A gantry's upright stands on a roller carriage. This piece joins the two, by way of two gussets behind the upright. Positions are (across from the centre line, back from the upright's rear face), in mm.

- Carriage below, flat, with its rear edge at 131.5: M6 threads at (±46, 21.5), (±46, 73.5) and (±55, 114.5). Two 5 mm dowels stand 8 mm out of it at (33, 22) and (−33, 73).
- Gussets above, 10 mm thick, centred at ±35, with M5 threads in their lower edges at 40 and 105.
- A 4 mm hex key must reach belt screws in the carriage at (±25, 117.5), which slide forward to 113.5 as the belt is tightened.
- The upright is 140 mm wide.
- Worst load: 1,180 N front to back, 264 mm above the carriage.

200 a year are needed.

Everything here is a hole in a flat plate, so the base is milled from 12 mm 6061-T6, 140 × 135 mm.

Both faces carry a neighbour, so screw heads on both sides are sunk. The M6 heads go 6 mm into the top and leave 6 mm under them. The M5 heads for the gussets go 5.5 mm into the underside, so that the base lies flat on the carriage.

The dowel holes are 5.02 mm, a slip fit, and set the upright square to the travel. Two 9 mm holes let the key through to the belt screws.

The load tips the base with 1,180 × 0.264 = 312 Nm. About the carriage's rear edge, the front pair of M6 screws has the longest lever, 110 mm. Shared over the three pairs, each front screw takes about 1,090 N, or 54 MPa.

The part in CadQuery (millimetres):

```python
"""Upright base. The upright's rear face, from which the brief counts, lies at y = 15; the underside is at z = 0."""

import cadquery as cq

CLEAR = {3: 3.4, 4: 4.5, 5: 5.5, 6: 6.6, 8: 8.4, 12: 12.2}
SINK = {3: 6.5, 4: 8, 5: 9.5, 6: 11}
DOWEL_D = 5
DOWEL_PLAY = 0.02
END_DOWEL_Y = 25.5
BASE_HOLES = (26, 46)
CORNER_HOLES = (67, 55)
DOWEL_X, DOWEL_Y = END_DOWEL_Y, 33
DOWELS = [(i * DOWEL_X, i * DOWEL_Y) for i in (-1, 1)]
CLAMP_X = 70
CLAMP_Y = 25
CLAMP_TAKE_UP = 4
SLOT_X, BRIDGE_Y = CLAMP_X - CLAMP_TAKE_UP / 2, CLAMP_X - CLAMP_TAKE_UP - 3.5  # at full take-up the key to the front clamp still passes the upright
UPRIGHT_W = 140
UPRIGHT_T = 15
BASE_L, BASE_T = 135, 12
GUSSET_X = 35
GUSSET_Y = (55, 120)
GUSSET_SINK = 5.5
BASE_SINK = 6
BASE_SCREWS = [(j * y, BRIDGE_Y + x) for x, y in ((-BASE_HOLES[0], BASE_HOLES[1]), BASE_HOLES, CORNER_HOLES) for j in (-1, 1)]
BASE_DOWELS = [(-y, BRIDGE_Y + x) for x, y in DOWELS]
KEY_HOLES, KEY_HOLE_D = [(j * CLAMP_Y, BRIDGE_Y + SLOT_X) for j in (-1, 1)], 9  # for the key to the rear belt clamp

GUSSET_FEET = [(i * GUSSET_X, y) for i in (-1, 1) for y in GUSSET_Y]

top = cq.Workplane("XY", origin=(0, 0, BASE_T))
underside = cq.Workplane(cq.Plane(origin=(0, 0, 0), xDir=(-1, 0, 0), normal=(0, 0, -1)))

base = (
    cq.Workplane("XY", origin=(0, UPRIGHT_T + BASE_L / 2, 0))
    .box(UPRIGHT_W, BASE_L, BASE_T, centered=(True, True, False))
    .copyWorkplane(top)
    .pushPoints(BASE_SCREWS)
    .cboreHole(CLEAR[6], SINK[6], BASE_SINK)
    .copyWorkplane(top)
    .pushPoints(BASE_DOWELS)
    .hole(DOWEL_D + DOWEL_PLAY)
    .copyWorkplane(top)
    .pushPoints(KEY_HOLES)
    .hole(KEY_HOLE_D)
    .copyWorkplane(underside)
    .pushPoints(GUSSET_FEET)
    .cboreHole(CLEAR[5], SINK[5], GUSSET_SINK)
)

result = base
```
